Behind a robot car's distance sensor sits a small circuit board that collects the leads at the nose. This task covers its outline and mechanical holes. Datum: the board's centre, x rearward.

- It stands on two M2 pillars, 4 mm across flats, at (−6, ±4). The screw heads are 4 mm across.
- The sensor's four pins are soldered in a row across the board at x −11, 2.54 mm apart. The sensor's own board, 45 mm wide, has its back at x −15. It is soldered on first, and the two slide in together.
- Two flat leads, each of two 1.2 mm cores, pass down through the board's plane at (−8.5, ±9). They are already soldered at their lower ends, and carry plugs at the upper ones, when the board slides in from behind.
- Pupils may pin on construction parts with 4.8 mm holes at 8 mm pitch.
- A socket for each flat lead stands on the board at x −11.5 to −4.1, from 14 to 19.8 mm either side of the middle. The other connectors and an infrared receiver stand in a row across the rear, at x 6.9 to 12.7.
- Indoor use; 500 a year.

The leads settle the front edge. A closed hole would have to be threaded with plugs on, so I cut two open notches, 3.4 mm wide and 6.5 mm deep, at y ±9. The 2.4 mm wide leads lie in them with at least 0.5 mm each side. The sensor's board goes in ahead and reaches across both notches, so each lead, 1.2 mm thick, is first slipped in flat from the side, through the 2 mm between the two boards. Then both boards slide in from behind.

Between the notches there is room for the four sensor pins and the two screws. The screw holes are 2.4 mm, which gives an M2 screw some play: the soldered sensor and the pillars both fix the board's position. The 4 mm heads stay 1.8 mm clear of the notches.

The board is 26 x 40 mm in 1.6 mm FR4, which just holds the connectors, and its front edge is 2 mm behind the sensor's board. A row of five 4.8 mm holes at 8 mm pitch crosses it for construction parts, midway between the front sockets and the rear row.

CAD program (CadQuery, mm):

```python
"""Junction board."""

import cadquery as cq

M2_WIDE = 2.4
BEAM_PITCH, BEAM_HOLE = 8, 4.8  # construction beams and bricks
PCB_T = 1.6
SIDES = (-1, 1)  # left, right
JUNCTION_L, JUNCTION_W, JUNCTION_X = 26, 40, -109.5
JUNCTION_HOLE_X = 1.5
JUNCTION_SCREW = (-115.5, 4)
NOTCH_Y, NOTCH_W, NOTCH_L = 9, 3.4, 6.5  # open ways for the switch leads


def both(*spots):
    """Each spot and its twin across the centre line."""
    return sorted({(x, s * y) for x, y in spots for s in SIDES})


board = (
    cq.Workplane("XY")
    .box(JUNCTION_L, JUNCTION_W, PCB_T, centered=(True, True, False))
    .faces(">Z")
    .workplane(origin=(JUNCTION_HOLE_X, 0, 0))
    .rarray(BEAM_PITCH, BEAM_PITCH, 1, 5)
    .hole(BEAM_HOLE)
    .faces(">Z")
    .workplane(origin=(0, 0, 0))
    .pushPoints(both((JUNCTION_SCREW[0] - JUNCTION_X, JUNCTION_SCREW[1])))
    .hole(M2_WIDE)
    .faces(">Z")
    .workplane(origin=(0, 0, 0))
    .pushPoints(both((-JUNCTION_L / 2, NOTCH_Y)))
    .slot2D(2 * NOTCH_L, NOTCH_W)
    .cutThruAll()
)

result = board
```
